- What it does: closes the underside of a hinged flap that holds a car's tyre, and ties its ribs together.
- Frame: a U of 6 mm sheet. Its side walls are 429.5 mm apart inside, and its two rear corners have an inside radius of 8 mm.
- Ribs: four, 10 mm thick, standing on this part. Their middles are 84, 194, 304 and 414 mm from the first side wall, and their flat feet reach 82 mm forward from the rear wall.
- Spring: a leg of 4 mm wire presses on the floor 7 mm from the first side wall, and ends 49 mm from the rear wall.
- The ribs carry the tyre.
- Grit and water fall in from above and must get out. When the machine's ramp is level, the flap leans by 14.5 degrees, with its rear wall low.
- The machine needs a left and a right one; 80 a year in all.

Since the ribs carry the tyre, this plate only has to hold them upright and take the spring's leg. S355 sheet of 4 mm is enough, cut by laser and welded in.

It is 427.5 mm wide and 82 mm deep, as far as the ribs' feet lie flat. A plate of the frame's full 429.5 mm, with its 8 mm radius at the corners, is kept out by a frame folded 1 mm narrow or with a larger bend. So this one has 1 mm of play at each side, which the weld bridges, and both rear corners are cut off at 45 degrees, 15 mm along each edge. The last rib overhangs its cut corner by 5.5 mm at most, of a foot 82 mm long, which does no harm.

Three slots of 80 x 40 mm let dirt and water through, one in each bay between two ribs. Each leaves 10 mm beside the ribs, 16 mm in front and 26 mm to the rear wall; a notch in the rear edge takes 15 of these, so 11 mm of plate stays between the two. The bay next to the first side wall has no slot: the spring's leg takes the first 9 mm of its 79, and a notch at the rear drains the rest.

Slots alone do not drain the plate. With the flap leaning back, they leave water and grit at the rear wall: 26 x tan 14.5° = 6.7 mm deep behind the slots, and deeper in the bay without one. So the rear edge has four notches, 40 mm wide and 15 mm deep, with their middles 44, 139, 249 and 359 mm from the first side wall. They clear the ribs and the spring's leg; the cut corner drains the narrow gap beside the last rib. Notches and cut corners are left free of weld.

The plate is flat, so the same blank turned over serves the other side.

The part in build123d (millimetres):

```python
"""Arm floor.

x = 0 lies 1622 mm behind the plate's rear edge, y = 0 at the middle of its width, z = 0 on its underside.
The first side wall is at the edge toward -y.
"""

from build123d import *

TOE_HALF = 855
ARM_T = 6
ARM_Y = (420, TOE_HALF + 0.5 + ARM_T)
ARM_REAR = 1616
ARM_RIB_YS = range(510, 841, 110)
ARM_MID, ARM_W = sum(ARM_Y) / 2, ARM_Y[1] - ARM_Y[0]
FLOOR_PLAY = 1  # at each side, for a frame folded narrow
CORNER_CUT = 15  # clears the frame's bends
NOTCH, FIRST_NOTCH = (15, 40), 44  # depth and width; the first one's middle from the first side wall


def both_ways(points):
    """A half outline at +y, closed by its mirror image."""
    return [*points, *((p[0], -p[1], *p[2:]) for p in reversed(points))]


def outline(points, mode=Mode.ADD):
    """A polygon; a corner's third number is its radius."""
    face = Face(Wire.make_polygon([p[:2] for p in points]))
    for p in points:
        if len(p) > 2:
            face = face.fillet_2d(p[2], [face.vertices().sort_by_distance((*p[:2], 0))[0]])
    add(face if face.normal_at().Z > 0 else -face, mode=mode)


half, rear = ARM_W / 2 - ARM_T - FLOOR_PLAY, ARM_REAR + ARM_T
bays = [y - ARM_MID - ARM_RIB_YS.step / 2 for y in ARM_RIB_YS[1:]]  # middles of the bays between two ribs
with BuildPart() as floor:
    with BuildSketch():
        outline(both_ways([(ARM_REAR + 88, half), (rear + CORNER_CUT, half), (rear, half - CORNER_CUT)]))
        with Locations(*((ARM_REAR + 52, y) for y in bays)):
            SlotOverall(80, 40, rotation=90, mode=Mode.SUBTRACT)
        with Locations(*((rear, y) for y in (FIRST_NOTCH + ARM_T - ARM_W / 2, *bays))):
            Rectangle(2 * NOTCH[0], NOTCH[1], mode=Mode.SUBTRACT)  # drains at the rear wall
    extrude(amount=4)

result = floor.part
```
